Liquid has to cross the dry motor space of a spray head. This part leads it from the hose above to a duct below. Datum: its lower end, z upward.

- Below: a 7.1 mm hole, 3 mm deep, that opens into a 3 mm duct. The pipe is glued into this hole.
- Middle: a 7.1 mm hole through the head's sloping roof, full round from z = 23.5 to 27.2. The roof rises to z = 32.6 beside the pipe. No liquid may enter here.
- Above: polyurethane hose, 8 mm outside and 5 mm inside, pushed on by hand and held without a clip.
- Inside the lower end: a ribbed check valve, 5.5 mm across and 7.3 mm long, pressed in.

Flow is 0.63 L/min of pesticide at up to 3.5 bar. Each drone has four heads: 1,200 a year.

Stainless 304 stands up to the chemicals and allows thin walls, and every feature is round, so the pipe is turned.

The body is 7 mm across to fit both holes, and 43 mm long. Its 3 mm bore matches the duct; 0.63 L/min runs at 1.5 m/s. A seat of 5.5 × 7.3 mm takes the valve and leaves a 0.75 mm wall.

At the lower end the glue fills the 0.05 mm gap round the pipe: it keeps the liquid out of the motor space, and holds the pipe when the hose is pulled off.

An O-ring of 1 mm cord seals the roof. Its groove is centred at z = 25.5, inside the height where the hole is full round, and squeezes the cord by 20 %.

The hose end starts at z = 34, just clear of the roof. Two barbs of 6.0 mm stretch the 5 mm hose by a fifth, and a 4.6 mm tip starts it by hand. At 3.5 bar the liquid pushes the hose off with only about 10 N.

CAD program (build123d, mm):

```python
"""Feed pipe."""

from math import acos, atan2, cos, dist, pi, sin
from build123d import *

TIP_R = 975
CORD_GROOVE = (1.3, 0.8)
FEED_D = 7
FEED_L = 43
FEED_RING_Z = 25.5
FEED_BORE, BARB_L, VALVE_D, VALVE_L = 3, 9, 5.5, 7.3
BARB_TIP, BARB_ROOT, BARB_CREST = 4.6, 5.2, 6
DOWN = (Align.CENTER, Align.CENTER, Align.MAX)
CUT = Mode.SUBTRACT


def facing(point, way):
    """A place whose z axis points along way."""
    return Location(Plane(point, z_dir=way))


def wrap(*circles):
    """The face inside a band laid anticlockwise round circles (x, y, r); r is 0 at a corner and negative in a hollow."""
    spot = lambda c, a: Vector(c[0] + c[2] * cos(a), c[1] + c[2] * sin(a))
    pairs = list(zip(circles, circles[1:] + circles[:1]))
    normals = [atan2(b[1] - a[1], b[0] - a[0]) - acos(max(-1, min(1, (a[2] - b[2]) / dist(a[:2], b[:2])))) for a, b in pairs]
    edges = []
    for k, (a, b) in enumerate(pairs):
        come, go = normals[k - 1], normals[k]
        if a[2]:
            turn = (go - come) % (2 * pi) - (2 * pi if a[2] < 0 else 0)
            edges.append(Edge.make_three_point_arc(spot(a, come), spot(a, come + turn / 2), spot(a, go)))
        if (spot(a, go) - spot(b, go)).length > 1e-5:
            edges.append(Edge.make_line(spot(a, go), spot(b, go)))
    return Face(Wire(edges))


def rounded(*corners):
    """The face inside an anticlockwise polygon whose corners are (x, y) or (x, y, radius)."""
    circles = []
    for before, here, after in zip(corners[-1:] + corners[:-1], corners, corners[1:] + corners[:1]):
        r, corner = (here[2] if len(here) > 2 else 0), Vector(here[:2])
        a, b = (Vector(before[:2]) - corner).normalized(), (Vector(after[:2]) - corner).normalized()
        centre = corner + (a + b) * (r / a.cross(b).length) if r else corner
        circles.append((centre.X, centre.Y, r if b.cross(a).Z > 0 else -r))
    return wrap(*circles)


def turned(*corners, mode=Mode.ADD):
    """Revolves a half section, anticlockwise corners (r, z) or (r, z, radius), about z."""
    revolve(Plane.XZ * rounded(*corners), Axis.Z, mode=mode)


def holes(places, d, depth=None):
    """Holes along each place's z axis: through, or to a depth below it."""
    with Locations(*places):
        Cylinder(d / 2, depth or 2 * TIP_R, align=DOWN if depth else Align.CENTER, mode=CUT)


def groove(root, z, width):
    """Turned into the outside, down to the radius root, with its middle at z."""
    turned((root, z - width / 2), (root + 5, z - width / 2), (root + 5, z + width / 2), (root, z + width / 2), mode=CUT)


FEED_HOLE = FEED_D + 0.1
FEED_GROOVE_R = FEED_HOLE / 2 - CORD_GROOVE[1]
FEED_OUTSIDE = [(FEED_D / 2, 0), (FEED_D / 2, FEED_L - BARB_L), (BARB_ROOT / 2, FEED_L - BARB_L), (BARB_ROOT / 2, FEED_L - 7), (BARB_CREST / 2, FEED_L - 6),
                (BARB_ROOT / 2, FEED_L - 4), (BARB_CREST / 2, FEED_L - 3), (BARB_TIP / 2, FEED_L)]

with BuildPart() as part:
    turned((FEED_BORE / 2, 0), *FEED_OUTSIDE, (FEED_BORE / 2, FEED_L))
    holes([facing((0, 0, 0), (0, 0, -1))], VALVE_D, VALVE_L)
    groove(FEED_GROOVE_R, FEED_RING_Z, CORD_GROOVE[0])

result = part.part
```
